Intermediate wheel that raises and lowers a welding torch.

- Turns on a fixed, unhardened steel pin of 6 mm, which is the datum.
- Steel pinion: 18 teeth, module 1, 20°, its axis 24 mm from the pin.
- Steel rack: module 1, pitch line 15 mm from the pin.
- Along the pin, from the housing floor: pinion teeth 0.5 to 7.5 mm, rack 0 to 8 mm, cover plate at 13 mm, reaching only as far as the pin's axis, on the side away from the rack. The pocket is 34 mm across.
- Force at the rack: 60 N steady, 80 N peak, either way; 16 rpm at most.
- Sparse grease, dust about, open toward the rack.
- Yearly need: 60.

The pin and rack fix the pitch radius at 15 mm, hence 30 teeth. What remains is how it runs and what keeps it in place.

The load is small. Both meshes together put at most 170 N on the pin, and the surface slides at about 5 mm/s. Phosphor bronze can run straight on a plain steel pin under those conditions, so I leave out a separate bush. It also pairs well with a steel pinion and rack. The teeth, 7 mm wide, see 80 / (7 × 0.36) = 32 MPa.

A 12 mm hub extends the wheel by 5.3 mm, to 12.3 mm in the 13 mm space. The floor and cover plate then hold it in line with the rack without clips; the plate overlaps half of the hub's end, which is enough. The hub does not lower the peak pressure on the pin, since the load acts in the middle of the teeth, 2.65 mm from the middle of the bore. About 3 × (6.15 - 2.65) = 10.5 mm of the bore then bears, with a peak of 2 × 170 / (6 × 10.5) = 5.4 MPa near the floor, still light for phosphor bronze at this speed. It is turned, bored 6.03 mm for a running fit, and hobbed.

The model, in FreeCAD:

```python
"""Height idler. z runs along the pin toward the housing floor: the teeth end at z = 7, which is 0.5 from the floor, and the hub reaches from z = 0 to -5.3, toward the cover plate."""

import FreeCAD as App
import Part
from FreeCAD import Vector
from math import acos, cos, degrees, pi, radians, sin, tan

Z = Vector(0, 0, 1)
BACKLASH = 0.08
HEIGHT_TEETH = (18, 30)
HEIGHT_FACE = 7
HEIGHT_IDLER_BORE = 6.03


def polar(r, angle, z=0):
    return Vector(r * cos(radians(angle)), r * sin(radians(angle)), z)


def turn(profile, seam=0):
    """Revolves (diameter, z) points about z, starting at the seam angle."""
    points = [polar(d / 2, seam, z) for d, z in profile]
    half = Part.Face(Part.makePolygon(points + points[:1]))
    return half.revolve(Vector(0, 0, 0), Z, 360)


def steps(*lengths, bore, edge):
    """The profile of (diameter, from, to) lengths in a row, with outer corners and bore mouths chamfered."""
    points = []
    for k, (d, z0, z1) in enumerate(lengths):
        before = lengths[k - 1][0] if k else 0
        after = lengths[k + 1][0] if k + 1 < len(lengths) else 0
        for z, other, way in ((z0, before, 1), (z1, after, -1)):
            points += [(d - 2 * edge, z), (d, z + way * edge)][::way] if d - other > 2.5 * edge else [(d, z)]
    z0, z1 = lengths[0][1], lengths[-1][2]
    return points + [(bore + 2 * edge, z1), (bore, z1 - edge), (bore, z0 + edge), (bore + 2 * edge, z0)]


def involute_teeth(module, count):
    """The outline of a 20 degree spur gear with one tooth on +x."""
    pitch, alpha = module * count / 2, radians(20)
    base, tip, root = pitch * cos(alpha), pitch + module, pitch - 1.25 * module

    def half(r):
        phi = acos(min(base / r, 1))
        return degrees((pi * module - BACKLASH) / (4 * pitch) + tan(alpha) - alpha - tan(phi) + phi)

    radii = (base, (2 * base + tip) / 3 + 0.2 * module, tip)
    foot = half(base)
    outline = []
    for k in range(count):
        mid = 360 * k / count
        rise = [polar(r, mid - half(r)) for r in radii]
        fall = [polar(r, mid + half(r)) for r in reversed(radii)]
        outline += [
            Part.LineSegment(polar(root, mid - foot), rise[0]),
            Part.Arc(*rise),
            Part.Arc(rise[-1], polar(tip, mid), fall[0]),
            Part.Arc(*fall),
            Part.LineSegment(fall[-1], polar(root, mid + foot)),
            Part.Arc(polar(root, mid + foot), polar(root, mid + 180 / count), polar(root, mid + 360 / count - foot)),
        ]
    return Part.Face(Part.Wire([curve.toShape() for curve in outline]))


def hob(blank, module, count, z0, z1):
    """Cuts the tooth gaps into a turned blank that reaches from z0 to z1."""
    teeth = involute_teeth(module, count)
    teeth.translate(Z * z0)
    return blank.common(teeth.extrude(Z * (z1 - z0)))


def gear_blank(module, count):
    return module * (count + 2)


HEIGHT_PINION = (HEIGHT_TEETH[0], HEIGHT_FACE, 4, 13, 5.3, 3, 2.7)


def make_height_idler():
    count, hub = HEIGHT_TEETH[1], HEIGHT_PINION[4]
    profile = steps((12, -hub, 0), (gear_blank(1, count), 0, HEIGHT_FACE), bore=HEIGHT_IDLER_BORE, edge=0.3)
    blank = turn(profile, seam=180 / count)  # the seam falls in a tooth gap
    return hob(blank, 1, count, -hub, HEIGHT_FACE)


result = make_height_idler()
Part.show(result)
```
